A drone's rotomoulded HDPE fuel tank is held to an aluminium deck at four points, and each needs a foot that must not open a leak path; that makes 600 a year. The tank's floor hangs 3 mm above the deck and has a closed well over each point, 9 mm deep, 24 mm wide at the mouth before its edge is rounded, and 20.2 mm at its flat roof. An M5 x 10 screw comes up through the 1.5 mm deck into a brass insert of 6 mm diameter and 8 mm length, and in a 3 g landing each foot sees about 45 N, with petrol vapour and sun around it.

The foot has to become part of the tank without piercing it, so I spin-weld it to the well's roof. That settles the material: HDPE, the same as the tank. A round foot suits spinning, and turning from rod needs no mould.

It is 20 mm across, just inside the well's narrow end, and 12 mm high once welded: 9 mm of well plus the 3 mm gap to the deck. The weld melts about 0.5 mm away, so a foot turned to 12 mm would leave a gap of only 2.5 mm. I turn it 12.5 mm long, with the extra at the upper end. The upper rim has a 0.5 mm chamfer. The weld starts on a face 19 mm across, 283 mm², and only widens as the chamfer melts, so 45 N is under 0.2 MPa.

From below I drill a 5.6 mm hole, 10 mm deep. A 6 mm hole would be just as wide as the insert, and nothing would grip the brass: it could turn with the screw, or the foot could lift off it. The hole is therefore 0.4 mm narrower, and the insert is pressed in hot. The insert takes 8 mm of it, and the screw, which enters 8.5 mm, cannot touch bottom. Above the hole 2 mm of plastic stays closed after the weld, and 7 mm surrounds the insert. The 2 mm needs a flat-bottomed drill, as the point of a common one would reach 1.7 mm deeper.

CAD program (FreeCAD, mm):

```python
"""Tank foot."""

import FreeCAD as App
import Part
from FreeCAD import Vector

LEAD_IN = 0.5
FOOT_D = 20
FOOT_H, FOOT_MELT = 12, 0.5  # height once welded, and what the weld melts off the upper end
FOOT_INSERT, FOOT_HOLE_L = (6, 8), 10  # brass, M5: diameter, length
INSERT_GRIP = 0.4  # the hole is narrower than the insert, which is pressed in hot


def half_section(points):
    """A turned profile (radius, z), to revolve about z."""
    corners = [Vector(r, 0, z) for r, z in points]
    return Part.Face(Part.makePolygon(corners + corners[:1]))


def foot_profile():
    r, top = FOOT_D / 2, FOOT_H + FOOT_MELT
    return [(0, top), (r - LEAD_IN, top), (r, top - LEAD_IN), (r, 0), (0, 0)]


foot = half_section(foot_profile()).revolve(Vector(0, 0, 0), Vector(0, 0, 1), 360)
foot = foot.cut(Part.makeCylinder((FOOT_INSERT[0] - INSERT_GRIP) / 2, FOOT_HOLE_L))

result = foot
Part.show(result)
```
